Holds a compass glass and its rubber ring above the needle, inside a round case. Heights are from the case's floor, radii from its centre.

- Compass dial on the floor: radius 24.35, 0.61 thick, with a 14 mm wide tab running out north.
- Needle: 22 mm long each way, tilting up to 8°.
- Rubber ring: 2 mm cord, 54 mm outside, to be squeezed to 1.56 mm.
- Glass: 55 × 1.5 mm, underside at 8.17. A bezel presses on its top at 9.67 and must touch nothing else.
- Outside, low down: a spring's foot from radius 26.9, and a hinge leg from 27.8. The hinge slopes up from 4.7 high there to 5.6 high at radius 29.
- Load: the squeezed rubber, pressing down all round.
- Seen through the glass; brass workshop, 2,000 a year.

The glass needs a seat wider than the space available at the floor, where a spring's foot comes in to radius 27 and a hinge leg to 27.8. So the ring has a waist: a 0.9 mm wall from radius 24.5 to 25.4, then a flange out to 28.45 that starts 5.6 mm up, over both of them.

Two steps in the flange do the centring. The lower, radius 27.1, holds the rubber ring with 0.1 mm round it. The upper, radius 27.75, leaves 0.25 mm round the ground edge of the glass. The shelf is at 6.61 mm, which squeezes the rubber to 1.56 mm. The rim stops 0.3 mm below the top of the glass, so the bezel bears on glass only.

It is bored, turned and parted from C360 tube in one chucking, which keeps the steps concentric. A notch 14.4 × 0.75 mm passes the dial's tab. The ring is painted matt black and glued to the floor round the dial.

The part in CadQuery (millimetres):

```python
"""Spacer."""

import cadquery as cq

CASE_R = 38
BODY_T = 1.52
BEZEL_T = 1.21
CHAMBER_R = 24.5
KEY_NOTCH = (14.4, 0.75)
GLASS_T = 1.5
GASKET_SET = 1.56
SPACER_T, GLAND_R, GLAND_H, REBATE_R, RIM_R, RIM_H = 0.9, 27.1, 1.2, 27.75, 28.45, 2.75  # heights over the gasket's shelf
DECK_Z = 12.4
GLASS_Z = DECK_Z - BEZEL_T - GLASS_T
SHELF_Z = GLASS_Z - GASKET_SET


def spacer_profile():
    """The lower step centres the gasket, and the upper one the glass."""
    shelf, wall = SHELF_Z - BODY_T, CHAMBER_R + SPACER_T
    return [(CHAMBER_R, 0), (wall, 0), (wall, shelf - 1), (RIM_R, shelf - 1), (RIM_R, shelf + RIM_H), (REBATE_R, shelf + RIM_H), (REBATE_R, shelf + GLAND_H), (GLAND_R, shelf + GLAND_H), (GLAND_R, shelf), (CHAMBER_R, shelf)]


spacer = (
    cq.Workplane("XZ")
    .polyline(spacer_profile())
    .close()
    .revolve(360, (0, 0, 0), (0, 1, 0))
)
key_notch = cq.Workplane("XY").box(KEY_NOTCH[0], CASE_R, KEY_NOTCH[1], centered=(True, False, False))

result = spacer.cut(key_notch)
```
